This fitting ties a chain to the rubber seat of a swing, beside a child's leg. There are three to a swing, so 9,000 a year. Heights are from the centre of its base.

- It stands on a band of sidewall about 60 mm wide between two raised ridges.
- From below, an M10 bolt reaches up to 15 mm. Round the bolt a steel sleeve, 16 mm across, stands 1 mm above the rubber, and the fitting must seat on it.
- From above comes the chain's last link: 5 mm wire, 20 mm wide outside, 10 mm inside.
- A shoulder screw holds the link: 8 mm shoulder, 20 mm long; M6 thread, 11 mm long; head 13 mm across and 5.5 mm high.
- Pull upwards: 1,000 N from a lone rider, 1,310 N at proof.
- No edge or screw head may catch skin or clothes. Outdoors all year.

A round body with a deep slot and a side recess suits investment casting in steel. Only the threads, fitted holes and sleeve seat are cut afterwards, then it is tumbled and zinc plated.

The cone is 50 mm across at the base, 34 mm at the top and 42 mm high, with 2 mm rounded edges. A 10 mm slot takes the link with room to move. Its floor at 15 mm is round, which avoids a sharp corner at the cheeks' roots, and leaves 14 mm of M10 thread above the sleeve seat, 17 mm across and 1 mm deep.

The screw crosses at 29 mm, so the link's end passes 5 mm above the floor. Both cheeks hold its shoulder in an 8.1 mm bore, which puts it in double shear: 1,310 N over 2 × 50 mm² is 13 MPa. The shoulder seats in the far cheek, so tightening cannot pinch the slot. A 19 mm recess sinks the head below the surface.

CAD program (CadQuery, mm):

```python
"""Anchor cone."""

import cadquery as cq

CONE_BASE, CONE_TOP, CONE_H, CONE_EDGE = 51, 34, 42, 2
SLOT_W, SLOT_FLOOR = 10, 15
RECESS_D, RECESS_Y, RECESS_FILLET, SCREW_Z = 19, 11.5, 0.8, 29
SCREW_M = 6
SCREW_HOLE, SCREW_SEAT = 8.1, 8  # its shoulder lies in both cheeks and seats in the far one
ANCHOR_M = 10
SLEEVE_SEAT_D, SLEEVE_SEAT = 17, 1  # spot face in the base


def cone_casting():
    casting = (
        cq.Workplane("XZ")
        .polyline([(0, 0), (CONE_BASE / 2, 0), (CONE_TOP / 2, CONE_H), (0, CONE_H)])
        .close()
        .revolve(360, (0, 0), (0, 1))
        .edges("%CIRCLE")
        .fillet(CONE_EDGE)
    )
    slot = (
        cq.Workplane("YZ")
        .center(0, CONE_H)
        .slot2D(2 * (CONE_H - SLOT_FLOOR), SLOT_W, 90)
        .extrude(CONE_BASE, both=True)
    )
    recess = (
        cq.Workplane("XZ", origin=(0, -RECESS_Y, SCREW_Z))
        .circle(RECESS_D / 2)
        .extrude(CONE_BASE)
        .faces(">Y")
        .edges()
        .fillet(RECESS_FILLET)
    )
    return casting.cut(slot).cut(recess)


cone = (
    cone_casting()
    .copyWorkplane(cq.Workplane("XZ", origin=(0, -RECESS_Y, SCREW_Z)))
    .cboreHole(SCREW_M, SCREW_HOLE, RECESS_Y + SCREW_SEAT)  # tapped M6 in the far cheek
    .cut(cq.Workplane("XY").circle(ANCHOR_M / 2).extrude(SLOT_FLOOR + SLOT_W / 2))  # tapped M10
    .cut(cq.Workplane("XY").circle(SLEEVE_SEAT_D / 2).extrude(SLEEVE_SEAT))
)

result = cone
```
